Closing the front of a whale-shaped wooden tissue box, this wall stands between two side walls whose outer faces lie 50 mm either side of the centreline. Each side wall is rosewood with level grain, mitred at 45° through its outer 4 mm, with a rebate behind the mitre whose seat lies 4 mm in from the outer face and runs 6 mm back from the front; one of them carries a mouth groove, 6 mm high, 2 mm deep and centred 18 mm above the walls' lower edge, that must run out visibly through the corner, while the other's stops at the mitre. The wall is glued at its lower edge to a quartersawn floor whose grain runs front to back, carries a loose lid 90 mm higher that a hand may lean on with 100 N, and is needed 300 times a year for indoor use.

The wall has to fill both corners without showing end grain and swell in step with the side walls. It is rosewood with level grain, 100 mm long, 90 mm high and 6 mm thick, flush with the inner ends of the side walls' rebates. The floor swells along the wall's length, where the wall hardly moves; it is quartersawn to keep that small.

Its ends are mitred through the outer 4 mm. The inner 2 mm is cut square and butts on the rebates' seats, which sets the box's width in the clamp and adds glue face to the mitre.

At one end a notch 6 mm high takes the outer 2 mm off the mitre's lip, centred 18 mm up, so the mouth groove comes out at the front. The other end stays whole and closes its groove.

The outline, mitres and notch are cut on the router with the inside up, the mitres with a 45° V-cutter. The outer upright edges and the outer top edge lie underneath then, so they are eased by 0.5 mm by hand once the walls are glued.

CAD program (CadQuery, mm):

```python
"""Nose wall."""

import cadquery as cq

SIZE = 100  # height and width of the whale
EASE = 0.5  # chamfer on the edges that a hand meets
FLOOR_T = 3
LID_T = 7
WALL_H = SIZE - FLOOR_T - LID_T
WALL_T = 6
MITRE = 4  # the outer part of each corner is mitred, the rest rebated
MOUTH_W = 6
MOUTH_DEPTH = 2  # a little shallow, to leave 2 mm of the mitre's lip behind it
MOUTH_R = 1  # the mouth's square corners keep the cutter's radius
FACE_Y = 18  # middle of the mouth, from the wall's lower edge


def make_wall(length, thickness):
    """A wall lying inside up, its lower edge on y = 0, its left and right end mitred outside and cut square inside."""
    end = length / 2
    joint = (
        cq.Workplane("XZ")
        .polyline([(end, 0), (end, thickness), (end - MITRE, thickness), (end - MITRE, MITRE)])
        .close()
        .extrude(-WALL_H)
    )
    return (
        cq.Workplane("XY")
        .box(length, WALL_H, thickness, centered=(True, False, False))
        .faces("<Z")
        .edges("not <Y")
        .chamfer(EASE)
        .cut(joint)
        .cut(joint.mirror("YZ"))
    )


# one side wall's mouth runs out through this corner; the other's ends at the mitre
mouth = (
    cq.Workplane("XY")
    .center(-SIZE / 2, FACE_Y)
    .rect(2 * MOUTH_DEPTH, MOUTH_W)
    .extrude(WALL_T)
    .edges("|Z")
    .fillet(MOUTH_R)
)

result = make_wall(SIZE, WALL_T).cut(mouth)
```
